Carrying an air cylinder's force from piston to machine, this rod slides through a seal and a bronze bush. z = 0 is the shoulder behind the machine's thread, inward positive; sizes in mm.
- Machine end: M12 x 1.25, 24 long, ahead of z = 0. A spanner must hold the rod there.
- Seal and bush: 16, bush bore H7. Retracted, the nose that holds them starts at z = 10. The seal is passed over this end at assembly.
- Piston stack: bore 12, from z = 202.5 to 252.5.
- Piston nut behind it: 12 bore for 5.5, then M10 x 1.25 up to 23 from the stack. It is tightened to 15 N m, about 7.5 kN.
- Load: 1,257 N push, 1,056 N pull, no side load.
- Air without oil, -20 to +80 °C.
- 12,000 needed yearly.

The seal needs a hard, smooth surface, so the stock is hard-chromed C45 bar, polished to 16 f7 and listed as hardened shaft steel. That surface stays as bought; only the ends are turned and the flats milled.

A 20° taper over 2 mm eases the seal on. Two flats, 13 mm across, take the spanner. They end in 30° ramps that run out at z = 9.1, so they stay outside the nose even when retracted.

At z = 202.5 the rod steps down to an 11.97 mm stub, and the shoulder takes the push. The stub runs 4 mm past the stack to centre the nut. Then come a relief and 12 mm of M10 thread.

The relief is the weakest place: 8.2 mm diameter, 52.8 mm². The nut's 7.5 kN gives 142 MPa and the pull adds at most 20 MPa. Its corners are rounded to 1 mm radius to ease the stress there.

The part in build123d (millimetres):

```python
"""Piston rod."""

import math
from build123d import *

STROKE = 160
CAP_L = 33
SPIGOT_L = 8
SPIGOT_END = CAP_L + SPIGOT_L
LEAD_IN = 0.5
RAMP_ANGLE = 30  # of the ramps that a seal crosses as it is fitted
ROD_D = 16  # f7 bar, bought chromed and polished
ROD_STAND = 30  # ISO 15552 WH
ROD_THREAD_D = 12
ROD_THREAD_L = 24
ROD_RELIEF_D, RELIEF_W = 10.2, 2.65
ROD_FLATS_AF, ROD_FLATS_L = 13, 6.5  # each ends in a ramp for the seal's lips
ROD_LEAD_L, ROD_LEAD_ANGLE = 2, 20  # eases the rod through its seal
STUB_D, STUB_PILOT_L = 11.97, 4  # runs on past the piston to centre its nut
STUB_THREAD_D, STUB_THREAD_L = 10, 12  # M10 x 1.25
STUB_RELIEF_D, STUB_RELIEF_W, STUB_RELIEF_R = 8.2, 3, 1
HALF_L = 10
SLEEVE_L = 30
BUMPER_PROUD = 1.5
PISTON_Z = ROD_STAND + SPIGOT_END + BUMPER_PROUD + STROKE + HALF_L
STUB_Z = PISTON_Z - HALF_L - SLEEVE_L
STUB_END = PISTON_Z + HALF_L + STUB_PILOT_L
ROD_END = STUB_END + STUB_RELIEF_W + STUB_THREAD_L


def slope(degrees):
    return math.tan(math.radians(degrees))


def section(*points):
    """Half section of a round piece, from (diameter, z) corners."""
    with BuildSketch(Plane.XZ) as half:
        with BuildLine():
            Polyline(*[(d / 2, z) for d, z in points], close=True)
        make_face()
    return half.sketch


def groove(d0, d1, z, width):
    """Half section of a groove between two diameters."""
    return section((d0, z), (d1, z), (d1, z + width), (d0, z + width))


def ramp_l(d0, d1):
    """Length of a seal's ramp between two diameters."""
    return (d1 - d0) / 2 / slope(RAMP_ANGLE)


def rims(part, d, z):
    """The circular edges of that diameter at that height."""
    return [e for e in part.edges().filter_by(GeomType.CIRCLE) if abs(2 * e.radius - d) < 0.01 and abs(e.arc_center.Z - z) < 0.01]


lead_d = ROD_D - 2 * ROD_LEAD_L * slope(ROD_LEAD_ANGLE)
with BuildPart() as rod:
    revolve(section((0, -ROD_THREAD_L), (ROD_THREAD_D, -ROD_THREAD_L), (ROD_THREAD_D, 0), (lead_d, 0), (ROD_D, ROD_LEAD_L), (ROD_D, STUB_Z),
                    (STUB_D, STUB_Z), (STUB_D, STUB_END), (STUB_THREAD_D, STUB_END), (STUB_THREAD_D, ROD_END), (0, ROD_END)), Axis.Z)
    chamfer(rims(rod, ROD_THREAD_D, -ROD_THREAD_L) + rims(rod, STUB_THREAD_D, ROD_END), 1)
    chamfer(rims(rod, STUB_D, STUB_END), LEAD_IN)
    # Thread reliefs
    revolve(groove(ROD_RELIEF_D, ROD_THREAD_D, -RELIEF_W, RELIEF_W), Axis.Z, mode=Mode.SUBTRACT)
    with BuildSketch(Plane.XZ):
        with Locations((STUB_RELIEF_D / 2, STUB_END)):
            RectangleRounded(STUB_D, STUB_RELIEF_W, STUB_RELIEF_R, align=Align.MIN)
    revolve(axis=Axis.Z, mode=Mode.SUBTRACT)
    # Spanner flats, each with its ramp
    with BuildSketch(Plane.YZ):
        with BuildLine():
            Polyline((ROD_FLATS_AF / 2, 0), (ROD_D, 0), (ROD_D, ROD_FLATS_L + ramp_l(ROD_FLATS_AF, 2 * ROD_D)), (ROD_FLATS_AF / 2, ROD_FLATS_L), close=True)
        make_face()
        mirror(about=Plane.YZ)
    extrude(amount=ROD_D, both=True, mode=Mode.SUBTRACT)

result = rod.part
```
